This housing joins everything on a small two-wheeled indoor robot; 300 are needed a year. Measure from the middle of the axle: x along it, y rearward, z up. End caps close it at x = ±55.5; their 44 mm spigots reach 3.5 mm in and are cut away below z = -8.4, to clear the carrier's rails. A carrier slides in along x, its underside at z = -8.6, its edges at y = -18.6 and 19.6. A cover 110.6 mm long closes 103 degrees of the belly. A light bar's foot, 62 x 8 mm, sits at z = 21, centred at y = -0.5, with screws from inside at x = ±27.5. The tongue of its circuit board, 10 x 1 mm, hangs through the seat to z = 13.5; from there two 1 mm wires run down the front wall, 3.6 mm apart about x = -30, and past the carrier's front edge. An 11 x 8 mm tenon, its upper corners cut off by 2.5 mm, lies 23.5 to 40 mm out, pointing rearward 21 degrees below level, and is held by a 2.2 mm screw from below, 29 mm out; 70 N may act along x on its stick, 85.6 mm out. At the rear, a 12.35 x 6.5 mm plug enters at x = -22, z = 0, and a finger reaches a switch at x = 22, z = 1.6. A dummy lens 8.4 mm across faces forward at x = -22, 18 degrees above level.

The stick's load decides the shape: 70 N at 61.6 mm from the tube's surface is 4.3 N m. A socket with 2 mm walls holds the tenon, and a 2.4 mm rib on each side spreads the bending along the rear wall toward the ends. One corner pair of the socket is cut off, so the tenon enters one way only.

The tube is 48 mm across with a 1.8 mm wall. At 300 a year it is filament-printed in ABS, standing on its end at x = -55.5 without support. That is why the socket's flanks, the lower ends of the inner fittings, the groove walls and the lens rim all slope, while the carrier's rails simply run the full length.

The belly is open over 104 degrees. The light bar drops into a pocket with a 2 mm floor. The plug's opening is 13.4 x 7.4 mm and bevelled outside. The load runs across the print layers, so the socket needs a pull test.

The part in build123d (millimetres):

```python
"""Tube."""

from math import cos, radians, sin, tan
from build123d import *

TUBE_R, TUBE_HALF, TUBE_EDGE = 24, 55.5, 0.5
BORE_R = 22.2
PLAY = 0.2  # a side, between plastic pieces
BELLY_ANGLE = 52  # half of the open belly, from straight down
GROOVES = [(-44.5, 1.6, 0.8), (44.5, 0.9, 0.5), (-42.5, 0.6, 0.3), (-47, 0.6, 0.3), (-51, 0.6, 0.3)]  # x, width, depth
ROOF_Z = 19  # under the floor of the light bar's pocket
RAIL_Y, RAIL_T = 16.8, 1.6  # rails under the carrier
LEAD_X, LEAD_R, LEAD_SLOT, CLIP_ANGLE, CLIP_L, CLIP_HIGH = -30, 21.6, 1.2, 50, 9, 2.6  # the lights' lead runs down the front wall
FRONT_ANGLE = 72  # lens, pinhole and button, from straight up
LENS_X = -22
LENS_RING_D = 11.2
LENS_FOOT_D = 7.2
LENS_SEAT_R = 23.3
LENS_GLUE = 0.2
PINHOLE_X, PINHOLE_D = -12.5, 2
BUTTON_X, BUTTON_D = 25, 8.2
RELIEF = 0.35  # lens ring and button stand so far out of the tube
RIM_FLARE = 30  # their rims slope, to print without support
USB_X, USB_OPENING = -22, (13.4, 7.4)  # passes a USB Type-C plug's body of 12.35 x 6.5
CLEAR_D = 2.5
UNDER_HEAD = 2
COLLAR_R = 30
BAR_HALF = 31
BAR_FRONT = -4.5
BAR_BACK = 3.5
BAR_SEAT = 21
BAR_SCREW_X = 27.5
TONGUE_HALF = 5
LIGHT_WIRE_PITCH = 3.6
DECK_Z = -8.6
BOARD_Z = -3.2
BOARD_T = 1.6
BOARD_TOP = BOARD_Z + BOARD_T
SWITCH_AT = (22, 13.8)
SWITCH = (8.6, 4.4, 4.4)
LEVER_Z = BOARD_TOP + SWITCH[2] / 2
KNOB_RISE = 1
KNOB_WINDOW = (12, 7)
TAIL_ANGLE, TENON, TENON_KEY, TENON_FROM, TAIL_ROOT, TAIL_SCREW_AT = 21, (11, 8), 2.5, 23.5, 40, 29
TENON_CORNER, TAIL_RIB_T = 1, 2.4
TAIL_BOSS = [size + 2 * (PLAY + UNDER_HEAD) for size in TENON]
LOW = (Align.CENTER, Align.CENTER, Align.MIN)


def around(radius, angle):
    """(y, z) of a place round the axle, by its angle from straight up toward the front."""
    return -radius * sin(radians(angle)), radius * cos(radians(angle))


def front_plane(x, radius=0):
    """A plane that looks out of the tube's front, on the line of lens and button."""
    return Plane((x, *around(radius, FRONT_ANGLE)), x_dir=(1, 0, 0), z_dir=(0, *around(1, FRONT_ANGLE)))


def rear_plane(x, y, z):
    return Plane((x, y, z), x_dir=(-1, 0, 0), z_dir=(0, 1, 0))


def tail_plane(along=0):
    """A plane that looks down the tail, with y upward."""
    return Plane((0, *around(along, -90 - TAIL_ANGLE)), x_dir=(-1, 0, 0), z_dir=(0, *around(1, -90 - TAIL_ANGLE)))


def axial_plane(angle):
    """A plane through the axle whose y points outward at that angle."""
    return Plane((0, 0, 0), x_dir=(1, 0, 0), z_dir=(0, *around(1, angle + 90)))


def skin_patch(x, diameter, low, high, flare):
    """A round patch that follows the tube's curve between two radii; its rim widens outward by an angle."""
    grow = 2 * tan(radians(flare))
    with BuildPart() as patch:
        with BuildSketch(Plane.YZ):
            Circle(high)
            Circle(low, mode=Mode.SUBTRACT)
        extrude(amount=TUBE_HALF, both=True)
        with Locations(front_plane(x, TUBE_R - RELIEF)):
            Cone(diameter / 2 - grow, diameter / 2 + grow, 4, mode=Mode.INTERSECT)
    return patch.part


def belly_wedge(angle, reach=2 * COLLAR_R):
    """All that lies within an angle of straight down."""
    with BuildSketch() as wedge:
        Polygon((0, 0), around(reach, 180 - angle), around(reach, 180 + angle), align=None)
    return wedge.sketch


def tenon_section(play=0):
    """The tail's tenon; its upper corners are cut off, so that it goes in one way only."""
    with BuildSketch() as section:
        Rectangle(TENON[0] + 2 * play, TENON[1] + 2 * play)
        chamfer(section.vertices().group_by(Axis.Y)[-1], TENON_KEY + play / 2)
        fillet(section.vertices().group_by(Axis.Y)[0], TENON_CORNER + play)
    return section.sketch


def tail_boss():
    """The tail's socket, with a rib to each side that carries a blow on the tail out to the tube's ends. Its flanks slope, since the tube is printed on end."""
    x, y, high = TAIL_BOSS[0] / 2, TAIL_BOSS[1] / 2, TAIL_ROOT - BORE_R
    with BuildPart() as boss:
        with BuildSketch(axial_plane(-90 - TAIL_ANGLE)):
            Polygon((-TUBE_HALF, BORE_R), (TUBE_HALF, BORE_R), (x, TAIL_ROOT), (-x, TAIL_ROOT), align=None)
        extrude(amount=y, both=True)
        with BuildSketch(tail_plane(BORE_R)):
            Polygon((-x - y, 0), (-x, -y), (x, -y), (x + y, 0), (x, y), (-x, y), align=None)
            Rectangle(2 * TUBE_HALF, TAIL_RIB_T)
        extrude(amount=high, mode=Mode.INTERSECT)
        fillet(boss.edges().filter_by(Axis.X).group_by(Axis(tail_plane().location))[-1], TUBE_EDGE)
    return boss.part


def tube_fittings():
    """What stands into the bore: the rails, the lead's clip and the floor of the bar's pocket. The lower ends of clip and floor slope, since the tube is printed standing on its end at x = -TUBE_HALF."""
    half = LEAD_SLOT / 2 / cos(radians(45))
    with BuildPart() as fittings:
        with BuildSketch(Plane.YZ):
            Polygon((RAIL_Y, DECK_Z - RAIL_T), (TUBE_R, DECK_Z - RAIL_T - 5), (TUBE_R, DECK_Z), (RAIL_Y, DECK_Z), align=None)
            mirror(about=Plane.YZ)
        extrude(amount=TUBE_HALF + 1, both=True)
        with BuildSketch(axial_plane(CLIP_ANGLE)):
            with Locations((LEAD_X + 2, BORE_R)):
                Polygon((-CLIP_L / 2 - CLIP_HIGH - 2, 1), (-CLIP_L / 2, -CLIP_HIGH), (CLIP_L / 2, -CLIP_HIGH), (CLIP_L / 2, 1), align=None)
        extrude(amount=RAIL_T / 2, both=True)
        # a slanted slot with a wider mouth for each wire, through the clip and the front rail
        with BuildSketch(axial_plane(CLIP_ANGLE - 10)):
            with Locations((LEAD_X, LEAD_R)):
                with GridLocations(LIGHT_WIRE_PITCH, 0, 2, 1):
                    Polygon((-2 - half, 2), (0.7, -0.7 - half), (0.7, -3.2), (3.2 + half, -3.2), (half - 2, 2), align=None)
        revolve(axis=Axis.X, revolution_arc=100, mode=Mode.SUBTRACT)
        for rise in (0, 4):
            with BuildSketch(Plane.XY.offset(ROOF_Z + rise)):
                with Locations((0, (BAR_FRONT + BAR_BACK) / 2)):
                    Rectangle(2 * (BAR_HALF + 1 + rise), BAR_BACK - BAR_FRONT + 2 * (1 + rise))
        loft(ruled=True)
    return fittings.part


def tube_room():
    fittings = tube_fittings()
    with BuildPart() as room:
        Cylinder(BORE_R, 2 * TUBE_HALF, rotation=(0, 90, 0))
        add(fittings, mode=Mode.SUBTRACT)
    return room.part


room, boss, socket = tube_room(), tail_boss(), tenon_section(PLAY)
with BuildPart() as tube:
    Cylinder(TUBE_R, 2 * TUBE_HALF, rotation=(0, 90, 0))
    chamfer(tube.edges().filter_by(GeomType.CIRCLE), TUBE_EDGE)
    with BuildSketch(Plane.XY):
        for x, width, depth in GROOVES:
            with Locations((x, TUBE_R)):
                Trapezoid(width, depth, 54, rotation=180, align=(Align.CENTER, Align.MIN))  # their walls slope, to print without support
    revolve(axis=Axis.X, mode=Mode.SUBTRACT)
    # lens ring with the lens's seat, pinhole and button; lens and button are the toy's ornaments
    for x, diameter in ((LENS_X, LENS_RING_D), (BUTTON_X, BUTTON_D)):
        add(skin_patch(x, diameter + 1.2, TUBE_R - RELIEF, TUBE_R + 1, RIM_FLARE), mode=Mode.SUBTRACT)
        add(skin_patch(x, diameter, TUBE_R - 1, TUBE_R + RELIEF, -RIM_FLARE))
    with Locations(front_plane(LENS_X, LENS_SEAT_R - LENS_GLUE)):
        Cone(LENS_FOOT_D / 2, LENS_FOOT_D / 2 + 1, 2, align=LOW, mode=Mode.SUBTRACT)
    with Locations(front_plane(PINHOLE_X, TUBE_R)):
        Hole(PINHOLE_D / 2, 3)
    # tail socket
    add(boss)
    with BuildSketch(tail_plane(TENON_FROM)):
        add(socket)
    extrude(amount=TAIL_ROOT - TENON_FROM, mode=Mode.SUBTRACT)
    with Locations(Location(tail_plane(TAIL_SCREW_AT)) * Rot(90, 0, 0)):
        Cylinder(CLEAR_D / 2, TAIL_BOSS[1], align=LOW, mode=Mode.SUBTRACT)
    # bevelled openings for the charging plug and for a fingertip on the switch knob
    for x, z, size, land in ((USB_X, 0, USB_OPENING, 1), (SWITCH_AT[0], LEVER_Z + KNOB_RISE, KNOB_WINDOW, 0.6)):
        with BuildSketch(rear_plane(x, BORE_R - 1.5, z)):
            RectangleRounded(*size, 2)
        extrude(amount=4, mode=Mode.SUBTRACT)
        with BuildSketch(rear_plane(x, BORE_R + land, z)):
            RectangleRounded(*size, 2)
        extrude(amount=TUBE_R - BORE_R - land + 0.1, taper=-40, mode=Mode.SUBTRACT)
    # the light bar's pocket and its lead-in, the slot for its board and lead, and the holes for its screws
    with Locations((0, (BAR_FRONT + BAR_BACK) / 2, BAR_SEAT)):
        Box(2 * (BAR_HALF + PLAY), BAR_BACK - BAR_FRONT + 2 * PLAY, 5, align=LOW, mode=Mode.SUBTRACT)
    with BuildSketch(Plane.YZ):
        with Locations((BAR_FRONT - PLAY, TUBE_R - 0.3)):
            RegularPolygon(0.6, 4)
    extrude(amount=BAR_HALF + PLAY, both=True, mode=Mode.SUBTRACT)
    with BuildSketch(Plane.XY.offset(BAR_SEAT)):
        with Locations((0, -0.9)):
            RectangleRounded(2 * TONGUE_HALF + 2, 5.4, 0.8)
        with GridLocations(2 * BAR_SCREW_X, 0, 2, 1):
            Circle(CLEAR_D / 2)
    extrude(amount=-3, mode=Mode.SUBTRACT)
    # hollow, open at the belly
    add(room, mode=Mode.SUBTRACT)
    with BuildSketch(Plane.YZ):
        add(belly_wedge(BELLY_ANGLE))
    extrude(amount=TUBE_HALF, both=True, mode=Mode.SUBTRACT)

result = tube.part
```
